Background: a drone's landing legs are bent 16 mm tubes with 2 mm walls. Their level upper ends are fastened under the body by this part, four to a drone, 800 a year.

Datum: the tube's axis, 18 mm from its end.

- The body's flat underside is 19.5 mm above the axis.
- Two M4 screws come down through it, 8 mm to each side of the datum along the tube, and reach 11 mm below it.
- The tube is straight for only 37 mm from its end. It has a level 5 mm cross hole at the datum.
- The legs splay outward, so the ground twists the tube in its seat. Allow 15 N m standing fully loaded and 30 N m on landing.
- The tube must sit without rattle and be replaceable.
- Spray, mud and washing.

Twist is the main load, and friction alone should not be trusted with it. A 5 mm pin through bracket and tube takes it: 30 N m across 16 mm is 1.9 kN at each tube wall, or 96 MPa of shear in the pin. The pin also sets the legs' splay.

The block is milled from 6061-T6 bar, 36 mm long to stay on the tube's straight part. A 1.5 mm slit below the bore and two M3 pinch screws take up the play. Their heads are on the outer side, where a key reaches them.

The top spreads to a flange 28 mm wide. Under 30 N m it levers on its edge, 14 mm from the M4 screws, so each is pulled with about 1.1 kN. With the 22 mm width of the body it would be 1.4 kN. The M4 threads run from the top face down into the bore, and the screws stop 0.5 mm above the tube.

CAD program (CadQuery, mm):

```python
"""Leg bracket. A cross pin sets the leg's splay and bears its torque; the two pinch screws, which face outward, take up the play."""

import cadquery as cq

AXIS_Z = 395  # arm axes above the floor
CLEAR = {3: 3.4, 4: 4.5, 5: 5.5}  # clearance holes, ISO 273
CLAMP_H = 55
HEAD_BORE = 6.2  # room for an M3 cap screw's head
PLATE_T = 2
DECK_Z = AXIS_Z - CLAMP_H / 2  # top of the lower plate
LOWER_Z = DECK_Z - PLATE_T
LEAD_IN = 0.5
LEG_D = 16
LEG_TOP_Z = 346
SOCKET_W, SOCKET_L, SOCKET_BOTTOM, SOCKET_EAR_X, SOCKET_SLIT, SOCKET_SLIT_X = 22, 36, -17.5, 2.5, 1.5, -4
SOCKET_TOP = LOWER_Z - LEG_TOP_Z
SOCKET_FLANGE_W, SOCKET_FLANGE_T = 28, 2.5
SOCKET_SCREW_Y, SOCKET_PINCH_Z, SOCKET_SEAT_X = 8, -13, 0
LEG_PIN_D = 5


def both_sides(half):
    """A list of (x, ...) and its mirror image, in one run."""
    return [*half, *[(-x, *rest) for x, *rest in reversed(half) if x]]


def bored(d, plane, start, depth):
    """A pair of flat-ended holes, one for each screw, as solids to take away."""
    x, z = start
    return (
        cq.Workplane(plane, origin=(x, 0, z))
        .pushPoints([(0, y) if plane == "XY" else (y, 0) for y in (SOCKET_SCREW_Y, -SOCKET_SCREW_Y)])
        .circle(d / 2)
        .extrude(depth)
    )


# corners (x, z), or (x, z, radius) where they are rounded
SOCKET_SECTION = [(-SOCKET_W / 2, SOCKET_BOTTOM, 1), (SOCKET_EAR_X, SOCKET_BOTTOM, 1), (SOCKET_EAR_X, -10.9, 4.2), (SOCKET_W / 2, -6, 8),
                  *both_sides([(SOCKET_W / 2, SOCKET_TOP - 2 * SOCKET_FLANGE_T, 4.2), (SOCKET_FLANGE_W / 2, SOCKET_TOP - SOCKET_FLANGE_T), (SOCKET_FLANGE_W / 2, SOCKET_TOP)])]

# block with the leg's bore and its lead-ins
bracket = (
    cq.Workplane("XZ")
    .polyline([c[:2] for c in SOCKET_SECTION])
    .close()
    .extrude(SOCKET_L / 2, both=True)
    .cut(cq.Workplane("XZ").circle(LEG_D / 2).extrude(SOCKET_L / 2, both=True))
    .edges("%CIRCLE")
    .chamfer(LEAD_IN)
)
for x, z, *radius in SOCKET_SECTION:
    if radius:
        bracket = bracket.edges(cq.selectors.NearestToPointSelector((x, 0, z))).fillet(radius[0])

bracket = (
    bracket
    .cut(cq.Workplane("XY").box(SOCKET_SLIT, SOCKET_L, 20).translate((SOCKET_SLIT_X, 0, -10)))
    .cut(bored(4, "XY", (0, 0), SOCKET_TOP))  # M4
    .cut(bored(3, "YZ", (SOCKET_SLIT_X, SOCKET_PINCH_Z), -SOCKET_W))  # M3
    .cut(bored(CLEAR[3], "YZ", (SOCKET_SLIT_X, SOCKET_PINCH_Z), SOCKET_W))
    .cut(bored(HEAD_BORE, "YZ", (SOCKET_SEAT_X, SOCKET_PINCH_Z), SOCKET_W))
    .cut(cq.Workplane("YZ").circle(LEG_PIN_D / 2).extrude(SOCKET_FLANGE_W / 2, both=True))
)

result = bracket
```
